Two piezoceramic rings drive an ultrasonic probe through a 68 mm aluminium driver. Behind the rings they need something heavy to push against, and that is this part. Heights are from its face on the rings.

- The rings are 20 mm outside and 8.2 mm inside. With their electrodes they stack 12.6 mm high.
- An M6 bolt runs through everything into the driver. It pulls 7.8 kN through a Ø14 mm conical washer.
- An insulating sleeve round the bolt, Ø8 × 14.5 mm, starts at the driver's face and must not be squeezed.
- The stack must resonate at 20 kHz, with bending modes well away.
- The electrode against this part is grounded, and the ground continues through it and the bolt to the probe.
- Insulated 1 mm leads pass 11.3 mm from the axis.
- Part, washer and the 6 mm bolt head have 30 mm of height.
- It is sealed in and stays dry.
- 1,500 a year, without special tooling.

The heavier the back, the more of the rings' motion leaves at the front. Stainless steel gives 5.27 cm³ × 8.0 = 42 g, where aluminium would give 15 g. It also conducts the ground when left bare, and grade 303 turns easily.

The part is a plain cylinder, Ø20 mm like the rings, which leaves 0.8 mm to the leads. Its length of 19 mm tunes the stack: a longer mass lowers the frequency, and a long stack bends more readily. That length is an estimate, to be confirmed by an impedance sweep of the first stack. Turning lets it be corrected without touching a tool.

The sleeve stands 14.5 − 12.6 = 1.9 mm proud of the rings, and would hold a flat face off them. A recess of 8.2 × 2.5 mm takes its end with 0.6 mm to spare, and centres the mass on it.

The bolt passes through a 6.6 mm hole. Under the washer the steel carries 7,800 N / 120 mm² = 65 MPa.

The part in build123d (millimetres):

```python
"""Back mass. Its length tunes the converter to 20 kHz; the recess takes the sleeve's end"""

from build123d import *

M6_CLEAR = 6.6
RING_D = 20
RING_BORE = 8.2
MASS_L = 19
MASS_RECESS = 2.5
BREAK = 0.3
UP = (Align.CENTER, Align.CENTER, Align.MIN)

with BuildPart() as part:
    Cylinder(RING_D / 2, MASS_L, align=UP)
    chamfer(part.edges().filter_by(GeomType.CIRCLE), BREAK)
    Hole(M6_CLEAR / 2)
    Cylinder(RING_BORE / 2, MASS_RECESS, align=UP, mode=Mode.SUBTRACT)

result = part.part
```
